- Seals the round service opening under the base of a painting robot, between the iron base and a flat steel plate.
- Base: opening Ø200 in the floor of a milled recess Ø240, both on the base's axis.
- Plate: Ø236, 3 mm thick, drawn up by eight M5 screws on a Ø218 circle, the first at 22.5°.
- The housing holds 5 mbar of purge air above the booth.
- Solvent vapour and paint mist outside; no silicone allowed.
- The plate comes off for service.
- 400 a year.

The pressure is tiny, so solvent decides the material: FKM, which resists hydrocarbon solvents and contains no silicone. Ketones and esters, common in paint thinners, swell it. Only its outer edge meets their vapour, so keep such thinners off it, look at it whenever the plate is off, and fit a new one if it has swollen. A flat ring can be stamped from sheet on a steel-rule die, a cheap tool for 400 a year.

The ring is Ø236 outside, like the plate, and so has 2 mm of room all round in the recess. Its bore is Ø200, like the opening. That gives a band 18 mm wide with the screw circle in its middle. The eight holes are Ø5.5, so 6.25 mm of rubber remains on each side of a hole.

The sheet is 1 mm thick, and the model allows a gap of 0.8 mm for it. The screws do not squeeze it so far: eight at about 4 kN each put 2.6 MPa on the band's 12,100 mm², and solid rubber so wide and thin, gripped by both faces, gives only a few hundredths of a millimetre. That is enough for 5 mbar between a milled face and a flat plate, and the plate merely stands up to 0.2 mm lower in its 9 mm recess. No hard stop sets the squeeze, so the screws must be tightened evenly, to their torque and never until the gap is 0.8 mm.

The model, in CadQuery:

```python
"""Bottom gasket. It lies on z = 0, the floor of the base's recess, and z points down, toward the plate."""

import cadquery as cq

GASKET_SHEET = 1  # as cut
SUMP_D, SUMP_RECESS_D = 200, 240  # opening underneath
CLEARANCE = {3: 3.4, 4: 4.5, 5: 5.5, 6: 6.6, 8: 9}

result = (
    cq.Workplane("XY")
    .circle((SUMP_RECESS_D - 4) / 2)
    .circle(SUMP_D / 2)
    .polarArray(218 / 2, 22.5, 360, 8)
    .circle(CLEARANCE[5] / 2)
    .extrude(GASKET_SHEET)
)
```
